Three rollers keep a pool cleaner's bumper from rubbing on walls. Each has to be closed round an axle that can't be reached from its end, so we want two identical halves: 300,000 halves a year.

The axle is a neck in an HDPE strap. It is a cross of 3.4 mm arms with round tips, 9 mm across and 24.8 mm long between the strap's shoulders, whose draft narrows this to 24.6 mm at the middle of the strap's width. Beside the neck the strap is 14 mm wide, and on its outer side it stands 5.5 mm from the axle's centre. The closed roller must stand at least 6 mm proud of that, and turn freely with grit about.

Expect up to 15 N against a wall, chlorinated water and sun. The halves must find each other without a jig, and whatever joins them mustn't lock the roller to its axle.

Solvent cement suits this joint: it bonds ASA to ASA but doesn't wet the HDPE axle. So each half is injection moulded in ASA, parted at the cemented face, with the half bore formed by the core.

The roller is a ball of 14 mm radius with its ends cut flat at 24 mm. It stands 8.5 mm proud of the strap, and has 0.6 mm of end play in the neck. The bore is 9.5 mm, a gap of 0.25 mm all round.

The half is hollow with 2 mm walls, so it hardly sinks in the mould. Shallow marks may show only over the bosses of the pin and the hole, which are 4.2 mm thick, and they don't hinder a roller. It runs on its two end walls only. At 15 N each of them bears on an arm's tip with about 1.1 MPa (7.5 N over 2 × 3.4 mm).

On one side of the bore stands a 2 mm pin, and on the other a 2.2 mm hole. Turn a second half over, and each pin meets a hole. One mould makes both.

The part in FreeCAD (millimetres):

```python
"""Roller half. Half a hollow ball; two are cemented round a neck of the bumper, which the cement doesn't wet."""

import math
import FreeCAD as App
import Part
from FreeCAD import Vector

DRAFT = 1
FINE_DRAFT = 0.6
ROLLER_R, ROLLER_HALF_LENGTH = 14, 12
ROLLER_WALL = 2
ROLLER_BORE_D = 9.5
DOWEL_D, DOWEL_PLAY, DOWEL_BOSS_D = 2, 0.1, 4.2


def tan(degrees):
    return math.tan(math.radians(degrees))


def dowels(x, y, height):
    """A boss on each side of a half shell: one carries a pin, the other takes its twin's."""
    boss = Part.makeCone(DOWEL_BOSS_D / 2, DOWEL_BOSS_D / 2 + height * tan(DRAFT), height)
    # The seams face outwards, where the shell's wall swallows them
    left = boss.rotated(Vector(0, 0, 0), Vector(0, 0, 1), 90).translated(Vector(x, y, 0))
    right = boss.rotated(Vector(0, 0, 0), Vector(0, 0, 1), -90).translated(Vector(x, -y, 0))
    pin = Part.makeCylinder(DOWEL_D / 2, 2, Vector(x, y, -2))
    tip = Part.makeCone(DOWEL_D / 2 - 0.4, DOWEL_D / 2, 0.4, Vector(x, y, -2.4))
    hole = Part.makeCylinder(DOWEL_D / 2 + DOWEL_PLAY, 6, Vector(x, -y, -3))
    return left.multiFuse([right, pin, tip]).cut(hole)


def roller_ball(wall):
    # The seam lies underneath, in the half that is cut away
    ball = Part.makeSphere(ROLLER_R - wall).rotated(Vector(0, 0, 0), Vector(0, 1, 0), 90)
    end = ROLLER_HALF_LENGTH - wall
    top = end - 20 * tan(FINE_DRAFT)
    profile = Part.makePolygon([
        Vector(-end, -20, 0),
        Vector(end, -20, 0),
        Vector(top, -20, 20),
        Vector(-top, -20, 20),
        Vector(-end, -20, 0),
    ])
    return ball.common(Part.Face(profile).extrude(Vector(0, 40, 0)))


half = roller_ball(0).cut(roller_ball(ROLLER_WALL))
half = half.fuse(dowels(0, ROLLER_R - 3.6, 14).common(Part.makeSphere(ROLLER_R - 0.8)))
bore = Part.makeCylinder(ROLLER_BORE_D / 2, 2 * ROLLER_R, Vector(0, 0, -ROLLER_R))
half = half.cut(bore.rotated(Vector(0, 0, 0), Vector(0, 1, 0), 90))

result = half.removeSplitter()
Part.show(result)
```
